This part closes the greased gear case on a robot vacuum's left wheel arm and carries the outer shaft ends. Measure from the axle at the joint face: x back, y up, z outward. The 5 mm axle runs in a bush, 8 mm across, at z 10.4 to 14.4; a 24.7 mm gear turns below it. Fixed 2 mm pins at (−10.3, 12.3), (−20.5, 5.1) and (−29.7, 12.8) end at z 12, 0.5 and −1.4. Their gears end at z 10.3 (9.3 mm across there), −1.4 and −4.9. The case's mouth follows 10 mm radii round the pins and 11.7 mm round (−34.8, 1.9). Beyond this mouth, round the axle, the case has a plate of 12.8 mm radius at z 0 to 1.6, which fits into the cover and closes it from below. Screws enter it at (−48.8, 7.8), (−36, −13.3) and (3.2, 18.5); a 4 mm pivot pin passes at (−52, −8.5). The hollow wheel leaves 25.6 mm radius from z 2.2, and its hub starts at z 15.9. Loads reach 22 N on the bush and 19 N on the longest pin. Yearly need: 60,000.

Most of the cover is a 1.5 mm ABS plate, which stays 0.7 mm clear of the turning wheel. Round the axle it rises into a bulge, 12.2 mm high, that reaches into the hollow wheel and houses the last gear. A two-plate mould forms it all, with 0.6° of draft on the bulge.

The bush is pressed into a 7.92 mm seat behind a 1 mm lip; 22 N on 8 × 4 mm is 0.7 MPa. The end of this boss stays 0.5 mm short of the wheel's hub. The long pin enters a blind hole in the bulge's roof, and two bosses inside the cover take the shorter pins. Blind holes keep the grease in.

Bush and pins already place the cover. The pivot pin therefore passes through a slot with 0.6 mm of play toward the gear pins: it stops the cover from turning without fighting the close fits.

The model, in build123d:

```python
"""Left gear cover."""

from math import acos, atan2, cos, degrees, hypot, radians, sin, tan
from build123d import *

DRAFT = 0.6  # degrees, on all deep walls
ROOT = 0.5
SMALL_CLEAR = 2.4
SMALL_BOSS = 4.8
THIN = 1.6  # wall of cases and covers
MODULE = 0.5
GEAR_LENGTH = 7
GEAR_STEP = 3.5
PINION_TEETH = 12
FIRST_GEAR = (36, 12)
SECOND_GEAR = (36, 15)
THIRD_GEAR = (35, 16)
OUTPUT_TEETH = 48
GEAR_PIN = 2
GEAR_SEAT = 4.2
END_PLAY = 0.15
PIN_LENGTH, LONG_PIN_LENGTH, PIN_PLAY = 12, 20, 0.2  # the pins stand in blind holes at both ends


def step(point, distance, angle):
    """The point at that distance and angle from another."""
    return point[0] + distance * cos(radians(angle)), point[1] + distance * sin(radians(angle))


def centres(teeth, other):
    return MODULE * (teeth + other) / 2


ARM_COVER = 1.5
ARM_BULGE = 10.6
ARM_THIRD = step((0, 0), centres(OUTPUT_TEETH, THIRD_GEAR[1]), 130)
ARM_SECOND = step(ARM_THIRD, centres(THIRD_GEAR[0], SECOND_GEAR[1]), 215)
ARM_FIRST = step(ARM_SECOND, centres(SECOND_GEAR[0], FIRST_GEAR[1]), 140)
ARM_MOTOR_ANGLE = 245
ARM_MOTOR = step(ARM_FIRST, centres(FIRST_GEAR[0], PINION_TEETH), ARM_MOTOR_ANGLE)
ARM_ROOM = [(*ARM_MOTOR, 11.7), (*ARM_SECOND, 10), (*ARM_THIRD, 9.85), (*ARM_FIRST, 10)]
ARM_OUTPUT_ROOM = [(0, 0, 12.9), (*ARM_THIRD, 5.3)]
ARM_GEAR_Z = -11.9
BUSH_Z = (1, 10.4)
BUSH_SEAT = 7.92
ARM_PINS = [(ARM_FIRST, -13.4), (ARM_SECOND, -11.5), (ARM_THIRD, -8)]  # place, and floor of the seat
ARM_SCREWS = [(-48.8, 7.8), (-36, -13.3), (3.2, 18.5)]
ARM_PIVOT = (-52, -8.5)
PIVOT_D = 4
PIVOT_SLOT = (0.6, 30)  # in the cover: its play along its length, and its angle
UP = (Align.CENTER, Align.CENTER, Align.MIN)
CUT = Mode.SUBTRACT


def level(z):
    return Plane.XY.offset(z)


def discs(points, d, z=0):
    with BuildSketch(level(z)) as sketch:
        with Locations(*points):
            Circle(d / 2)
    return sketch.sketch


def shape(points, on=0, inset=0):
    """A closed outline on a plane or at a height. A point (x, y, r) is reached by an arc, anticlockwise if r > 0."""
    edges = [(a[:2], b[:2], b[2] if len(b) > 2 else 0) for a, b in zip(points, [*points[1:], points[0]])]
    if sum(a[0] * b[1] - a[1] * b[0] for a, b, _ in edges) < 0:
        edges = [(b, a, -r) for a, b, r in edges[::-1]]
    with BuildSketch(on if isinstance(on, Plane) else level(on)) as sketch:
        with BuildLine():
            for a, b, r in edges:
                RadiusArc(a, b, -r) if r else Line(a, b)
        make_face()
        if inset:
            offset(amount=-inset, kind=Kind.TANGENT)
    return sketch.sketch


def section(points):
    """A profile of radius and height, to revolve about z."""
    return shape(points, Plane.XZ)


def wrap(circles, grow=0, z=0):
    """The outline of a band round circles (x, y, r), listed anticlockwise."""
    spans = []
    for a, b in zip(circles, [*circles[1:], circles[0]]):
        normal = degrees(atan2(b[1] - a[1], b[0] - a[0]) - acos((a[2] - b[2]) / hypot(b[0] - a[0], b[1] - a[1])))
        spans.append((a, b, normal))
    with BuildSketch(level(z)) as sketch:
        with BuildLine():
            for (a, b, normal), (_, _, following) in zip(spans, [*spans[1:], spans[0]]):
                Line(step(a, a[2] + grow, normal), step(b, b[2] + grow, normal))
                CenterArc(b[:2], b[2] + grow, normal, (following - normal) % 360)
        make_face()
    return sketch.sketch


def lean(height):
    """What a drafted wall gives way over that height."""
    return abs(height) * tan(radians(DRAFT))


def inside_corners(part, *heights):
    """The edges at which two faces meet in a sharp hollow; with heights, the level ones that lie there."""
    sides, corners = {}, ShapeList()
    for face in part.faces():
        for edge in face.edges():
            if not heights or any(all(abs((edge @ t).Z - z) < 0.01 for t in (0, 0.5, 1)) for z in heights):
                normal = face.normal_at(edge @ 0.5)
                if edge in sides and sides[edge].cross(normal).dot(edge % 0.5) > 0.3:
                    corners.append(edge)
                sides[edge] = normal
    return corners


def boss(points, d, root, tip, foot=0):
    """Drafted posts, d across at the tip; foot: the radius at their root."""
    wide, narrow, way = d / 2 + lean(tip - root), d / 2, 1 if tip > root else -1
    if foot:
        flare = [(wide + foot, root), (wide - lean(foot), root + way * foot, -way * 1.02 * foot)]
        post = revolve(section([(0, root), *flare, (narrow, tip), (0, tip)]), mode=Mode.PRIVATE)
        with Locations(*points):
            add(post)
    else:
        with Locations(*[(x, y, min(root, tip)) for x, y in points]):
            Cone(*((wide, narrow) if tip > root else (narrow, wide)), abs(tip - root), align=UP)


def bore(points, d, mouth, end, lead=0.3, draft=True, mode=CUT):
    """Cored holes, d across behind a lead-in at the mouth."""
    way = 1 if end > mouth else -1
    entry = [(d / 2 + lead, mouth), (d / 2, mouth + way * lead)] if lead else [(d / 2, mouth)]
    core = revolve(section([(0, mouth), *entry, (d / 2 - draft * lean(end - mouth), end), (0, end)]), mode=Mode.PRIVATE)
    with Locations(*points):
        add(core, mode=mode)


def holes(points, d, z0, z1, mode=CUT):
    """Plain holes through a wall."""
    extrude(discs(points, d, z0), amount=z1 - z0, mode=mode)


def arm_ears(z):
    """Webs from the gear room to its screws and its pivot."""
    with BuildSketch(level(z)) as sketch:
        for point, room in zip(ARM_SCREWS, (ARM_ROOM[0], ARM_ROOM[0], ARM_ROOM[2])):
            add(wrap([(*point, SMALL_BOSS / 2 + 0.2), (*room[:2], 6)]))
        add(wrap([(*ARM_PIVOT, 4.7), (*ARM_MOTOR, 9)]))
    return sketch.sketch


side = 1

end = BUSH_Z[1] + 4
with BuildPart() as cover:
    extrude(wrap(ARM_ROOM, THIN), amount=ARM_COVER)
    extrude(arm_ears(0), amount=ARM_COVER)
    extrude(wrap(ARM_OUTPUT_ROOM, THIN + 0.1), amount=ARM_BULGE + THIN, taper=DRAFT)
    boss([(0, 0)], 11, ARM_BULGE, end + 1)
    boss([ARM_THIRD], 5, ARM_BULGE, 13.6)
    extrude(wrap(ARM_OUTPUT_ROOM, 0.08), amount=ARM_BULGE, taper=DRAFT, mode=CUT)
    fillet(inside_corners(cover, ARM_BULGE), ROOT)
    bore([(0, 0)], BUSH_SEAT, ARM_BULGE, end, draft=False)
    holes([(0, 0)], 6, end, end + 1)
    for k, (pin, foot) in enumerate(ARM_PINS[:2]):
        face = ARM_GEAR_Z + k * GEAR_STEP + GEAR_LENGTH + END_PLAY
        boss([pin], GEAR_SEAT, 0, face)
        bore([pin], GEAR_PIN + 0.1, face, foot + PIN_LENGTH + PIN_PLAY)
    bore([ARM_THIRD], GEAR_PIN + 0.08, ARM_BULGE, ARM_PINS[2][1] + LONG_PIN_LENGTH + PIN_PLAY)
    holes(ARM_SCREWS, SMALL_CLEAR, 0, ARM_COVER)
    with BuildSketch():  # the pivot pin only clocks the cover: its slot points at the gear pins
        with Locations(ARM_PIVOT):
            SlotCenterToCenter(PIVOT_SLOT[0], PIVOT_D + 0.05, rotation=PIVOT_SLOT[1])
    extrude(amount=ARM_COVER, mode=CUT)
    if side < 0:
        mirror(about=Plane.XZ, mode=Mode.REPLACE)

result = cover.part
```
